- Carries a small servomotor in a robot's forearm and lets a fitter tension its belt. There are two such drives per robot, so 3,000 a year.
- Datum: motor axis on the motor's flange face; x along the forearm, heights toward the pulley.
- Motor: 40 square, 0.75 kg, spigot 30 and 2.5 high, four 3.4 holes on a 46 circle at 45°.
- Seat: a pocket from (−39, −30) to (39, 24), 6 deep, its floor level with the datum. A window from (−23, −27.5) to (23, 21) lets the motor through. M4 threads at (−29, −18) and (29, 14).
- The nearest pulley begins at height 5.4, with a flange 27 across.
- The motor must shift about 3 mm along x in all.
- Belt pull from torque: up to 60 N, plus tension.
- Plate stock: 3/16 and 1/4 inch.

The pulley starts 5.4 mm from the motor's face, so 3/16 inch, 4.76 mm, fits under it. A 1/4 inch plate, 6.35 mm, would fit too, since the pulley's 27 mm flange can turn inside the hole for the motor's spigot, but it would stand 0.35 mm out of the pocket and take a third more steel for nothing. The thinner gauge also gives the motor's M3 screws 1.6 diameters of thread, so they need no nuts.

A flat S235 plate does the whole job. It is 72 × 52 mm and bridges the window, with 3 mm of free pocket at either end for the shift. The motor's spigot drops into a 30.3 mm hole.

Two slots, 4.8 mm wide with 3 mm between their end centres, take the M4 screws. They lie in opposite corners, so the plate is held on both sides of the belt's pull. The fitter loosens two screws, draws the motor back and tightens them.

Laser cutting makes outline, hole and slots in one go. The M3 holes are drilled and tapped in a jig, and zinc keeps off rust.

The model, in CadQuery:

```python
"""Wrist motor plate."""

import cadquery as cq

PLATE = 4.76
SPIGOT, SCREW_CIRCLE, SCREW = 30, 46, 3  # wrist motor, 40 frame
MOTOR_PLATE = (-36, 36, -29, 23, 6)  # x0, x1, y0, y1, corner radius
B_PLATE_SCREWS = [(-29, -18), (29, 14)]
SLOT_D = 4.8
WRIST_TRAVEL = 3

x0, x1, y0, y1, r = MOTOR_PLATE

# A motor's plate as cut: the spigot's hole, and slots along the belt.
plate = (
    cq.Workplane("XY")
    .center((x0 + x1) / 2, (y0 + y1) / 2)
    .rect(x1 - x0, y1 - y0)
    .extrude(PLATE)
    .edges("|Z")
    .fillet(r)
)
plate = plate.faces(">Z").workplane(origin=(0, 0, PLATE)).hole(SPIGOT + 2 * 0.15)
plate = (
    plate.faces(">Z")
    .workplane(origin=(0, 0, PLATE))
    .pushPoints(B_PLATE_SCREWS)
    .slot2D(WRIST_TRAVEL + SLOT_D, SLOT_D)
    .cutThruAll()
)

# Tapped holes for the motor's screws
result = (
    plate.faces(">Z")
    .workplane(origin=(0, 0, PLATE))
    .polarArray(SCREW_CIRCLE / 2, 45, 360, 4)
    .hole(SCREW)
)
```
